A strong tension spring hangs on a crank through a small grooved sheave. This pin joins sheave and crank.
- Datum: outer face of the crank.
- The crank is 14 mm thick there, with a 16 mm through hole. Nothing may stand out on its far side.
- The sheave is 13 mm wide, with its middle 26.5 mm out from the datum. It turns on a drawn cup needle bearing, 12 mm bore and 12 mm wide, which has no inner ring.
- The sheave must not wander along the pin.
- Load: 260 to 1,430 N, always toward the spring's far end, with a jerk when the crank is released. One turn per operation, 10,000 operations.
- Greased, indoors. 1,000 a year.

Without an inner ring the needles run on the pin itself, so that end must be hard while the rest stays tough. 16MnCr5, turned and then case-hardened on the journal only, does this. The journal is ground to 11.99 mm.

The seat is 16.04 mm, a firm press that must hold against the jerks, and ends 0.5 mm inside the crank's far face. A 20 mm collar stands on the datum face and reaches to 19.8 mm, where it guides the sheave. A clip in a 10 mm groove guides the other side, with 0.2 mm of play at each.

The spring pulls 26.5 mm out: 1,430 x 26.5 / 402 mm³ = 94 MPa in the 16 mm seat. At the journal's root, 6.7 mm from the load, it is 57 MPa. That corner has a 0.6 mm radius.

The part in OpenSCAD (millimetres):

```openscad
// Crank pin. Pressed into the crank below z = 0; its hardened journal is the needles' inner race.

$fn = 96;

CLIP_GROOVE_D = 10;
E_CLIP_T = 1.2;  // DIN 6799, for that groove
NEEDLE_SHAFT_D = 11.99;
DRIVE = 0.04;  // a pin that takes blows and has no other hold is that much over its reamed hole
PIN_END = 3.5;  // a pin stands that far past the face that its clip bears on
PLATE_T = 5;
LEFT_X = -53;
RIGHT_X = 155;
LEFT_OUT = LEFT_X - PLATE_T;
RIGHT_OUT = RIGHT_X + PLATE_T;
MECH_HALF = (RIGHT_OUT - LEFT_OUT) / 2;
TURNED_ROOT = 0.6;
CAM_FLANGE_T = 9;
SPRING_CRANK_T = 14;
SPRING_OUT = 51;
CRANK_SEAT_D = 16;
CRANK_PIN_D = 20;
CRANK_BOSS_T = 1;
CRANK_PLAY = 0.5;  // between each crank and its bearing, for the tolerance of the plates and their paint
SHEAVE_W = 13;

CRANK_IN = MECH_HALF + CAM_FLANGE_T + CRANK_PLAY + CRANK_BOSS_T;
SHEAVE_AT = MECH_HALF + SPRING_OUT - CRANK_IN - SPRING_CRANK_T;  // from the crank's outer face

collar = SHEAVE_AT - (SHEAVE_W / 2 + 0.2);
clip = SHEAVE_AT + (SHEAVE_W / 2 + 0.2);
eps = 0.01;

// DIN 6799, from the face at z that the clip bears on.
module clip_groove(groove, z) {
    translate([groove / 2, z])
        square([groove, E_CLIP_T + 0.05]);
}

// Rounds the corner in which that diameter meets the shoulder at z.
module round_root(d, z) {
    difference() {
        translate([d / 2 - eps, z - eps])
            square(TURNED_ROOT + eps);
        translate([d / 2 + TURNED_ROOT, z + TURNED_ROOT])
            circle(TURNED_ROOT);
    }
}

// Half section of a plain rod with chamfered ends.
module rod_section(d, z0, z1, edge = 0.5) {
    r = d / 2;
    polygon([[0, z0], [r - edge, z0], [r, z0 + edge], [r, z1 - edge], [r - edge, z1], [0, z1]]);
}

rotate_extrude()
    difference() {
        union() {
            rod_section(CRANK_PIN_D, 0, collar, 0.3);
            rod_section(CRANK_SEAT_D + DRIVE, 0.5 - SPRING_CRANK_T, 2);
            rod_section(NEEDLE_SHAFT_D, 0, clip + PIN_END);
            round_root(NEEDLE_SHAFT_D, collar);
        }
        clip_groove(CLIP_GROOVE_D, clip);
    }
```
